An oven door turns on two pins at its foot. This piece closes the left end of the steel channel that holds the glass, and takes the left pin.

Datum: the pin's axis; y backward, z up the glass; mm.

- Channel end: y −2.9 to 3.9, z −3.7 to 17, of 1.2 steel.
- Pin: 3 in diameter, from outside; it must not reach into the channel, where the glass is.
- A sleeve, 6 outside and 3 long, is welded on around the pin.
- Oven front: a flat seat at y 4.7 with the door shut. The door turns forward 95°.
- Space from the channel's end to the frame's side: 6.2, sleeve included, with at least 0.6 left free.
- Load: 20 N across the pin.
- Kitchen grease and steam.
- 300,000 a year.

Clearance matters here more than strength: 20 N on a 3 mm pin in 2 mm of steel is about 3 MPa. The ear is a flat plate of DC01, pierced and blanked, welded to the channel's end and painted with it.

Two millimetres of plate and 3 mm of sleeve leave 1.2 mm to the frame's side. The plate covers nearly all of the channel's end, so the weld can run round it.

Its edges lie 3.9 mm from the axis, 0.8 mm clear of the seat. A square corner would reach 5.5 mm and strike the seat as the door turns. The rear lower corner is therefore rounded by 3.6 mm, which keeps it within 4.1 mm; the front one has a 3 mm radius. The hole is 3.2 mm, for a free fit, and has 2.3 mm of metal around it.

CAD program (FreeCAD, mm):

```python
"""Hinge ear."""

import math

import FreeCAD as App
import Part
from FreeCAD import Vector

PLAY = 0.2
RAIL_Y = -2.9
RAIL_Z = (-3.7, 17)
EAR_T = 2
EAR_R = 3.9
PIN_D = 3

top = RAIL_Z[1]
foot = [(RAIL_Y, top), (-EAR_R, 4), (-EAR_R, -EAR_R), (EAR_R, -EAR_R)]
corners = [*foot, (EAR_R, top)]

points = [Vector(0, y, z) for y, z in corners]
arcs = []
for i, radius in enumerate([1, 6, 3, 3.6, 1]):
    corner = points[i]
    back = (points[i - 1] - corner).normalize()
    ahead = (points[(i + 1) % len(points)] - corner).normalize()
    inward = (back + ahead).normalize()
    half = back.getAngle(ahead) / 2
    setback = radius / math.tan(half)
    start = corner + back * setback
    middle = corner + inward * (radius / math.sin(half) - radius)
    end = corner + ahead * setback
    arcs.append((start, middle, end))

edges = []
for i, (start, middle, end) in enumerate(arcs):
    edges.append(Part.Arc(start, middle, end).toShape())
    edges.append(Part.makeLine(end, arcs[(i + 1) % len(arcs)][0]))
profile = Part.Face(Part.Wire(edges))

pin_hole = Part.makeCylinder(
    (PIN_D + PLAY) / 2, EAR_T, Vector(0, 0, 0), Vector(1, 0, 0)
)
plate = profile.extrude(Vector(EAR_T, 0, 0)).cut(pin_hole)

result = plate
Part.show(result)
```
